In a robot vacuum's dust bin, a tray closes the mouth of the tub and holds the filters, so that all air must pass them. The user lifts it out at each emptying. The datum is the tub's rim plane and the inside of its front wall; sizes are in mm.

- Tub mouth: 201.2 wide, straight in front with corners cut by 8.2 × 7.2; at the rear an arc of radius 141.6 about a point 72.4 ahead of the front wall.
- Ribs in the tub support the tray 1.7 below the rim.
- A soft seal, moulded on afterwards, needs 2.2 all round.
- Pleated filter 116 × 41 × 10, centred 30.1 behind the front wall, with foam tape 1.5 thick round it to be squeezed by a third. The lid presses on its frame 12.8 above the rim.
- Under the filter lie a mesh of 0.3 and foam of 3, both 117.4 × 42.4.
- Up to 2,000 Pa across a clogged filter.
- Fine dust; 100,000 a year.

The full pressure on the mouth's 11,000 mm² is 22 N upward. The lid holds the filter, and the filter holds the tray, so a light moulding in ABS is enough.

The plate is 1.7 mm thick: it rests on the ribs and ends flush with the tub's rim. Its edge stays 2.2 mm inside the mouth for the seal.

A well 12 mm high surrounds the filter and stiffens the plate across its middle. Its inside leaves about 1 mm round the filter frame, which squeezes the 1.5 mm tape by a third. The filter's top still stands 0.8 mm above the well, so the lid reaches the frame and not the tray.

Twelve windows of 16.3 × 16.8 mm let the air in. They open about 3,270 mm², or 69 % of the filter's face, while bars of 2.4 to 3 mm carry mesh and foam. Everything draws straight up or down, so the mould needs no slides.

CAD program (CadQuery, mm):

```python
"""Filter tray. Lies in the mouth of the tub, whose rim is at z = 54 and the inside of its front wall at y = 72.4; the rear is toward +y, the left toward +x."""

from math import radians, sqrt, tan
import cadquery as cq

RIB_DRAFT = 0.6
Z_UNDER = 12
BIN_Y = 71
BIN_X, R_BIN, BIN_CHAMFER, Z_TUB, BIN_WALL = 102, 143, (9, 8), 54, 1.8
FILTER_X = 58
FILTER_Y0 = 82
FILTER_Y1 = 123


def tub_grow(z):
    """How much further out than at its foot each wall of the tub is at height z."""
    return (z - Z_UNDER) * tan(radians(RIB_DRAFT))


def bin_plan(z, grow=0):
    x, y, r, (cx, cy), k = BIN_X + grow, BIN_Y - grow, R_BIN + grow, BIN_CHAMFER, 0.55 * grow
    y_rear = sqrt(r**2 - x**2)
    return (
        cq.Workplane("XY", origin=(0, 0, z))
        .moveTo(-(x - cx - k), y)
        .lineTo(x - cx - k, y)
        .lineTo(x, y + cy + k)
        .lineTo(x, y_rear)
        .threePointArc((0, r), (-x, y_rear))
        .lineTo(-x, y + cy + k)
        .close()
    )


Z_TRAY = Z_TUB - 1.7
middle = (FILTER_Y0 + FILTER_Y1) / 2


def rounded_rect(w, l, r):
    return cq.Sketch().rect(w, l).vertices().fillet(r)


def filter_plan(z, grow=0):
    return cq.Workplane("XY", origin=(0, middle, z)).placeSketch(
        rounded_rect(2 * (FILTER_X + grow), FILTER_Y1 - FILTER_Y0 + 2 * grow, 3 + grow)
    )


SEAL_W = 2.2

cell = 2 * FILTER_X / 6

tray = bin_plan(Z_TRAY, tub_grow(Z_TRAY) - BIN_WALL - SEAL_W).extrude(Z_TUB - Z_TRAY)
frame = filter_plan(Z_TUB, 2.7).extrude(12, taper=RIB_DRAFT)
recess = filter_plan(Z_TUB + 12, 1.05).extrude(-12, taper=RIB_DRAFT)

# rear and front row of windows
windows = (
    cq.Workplane("XY", origin=(0, middle, Z_TRAY))
    .rarray(cell, 2 * 9.6, 6, 2)
    .placeSketch(rounded_rect(cell - 3, 16.8, 1.5))
    .extrude(Z_TUB - Z_TRAY)
)

result = tray.union(frame).cut(recess).cut(windows)
```
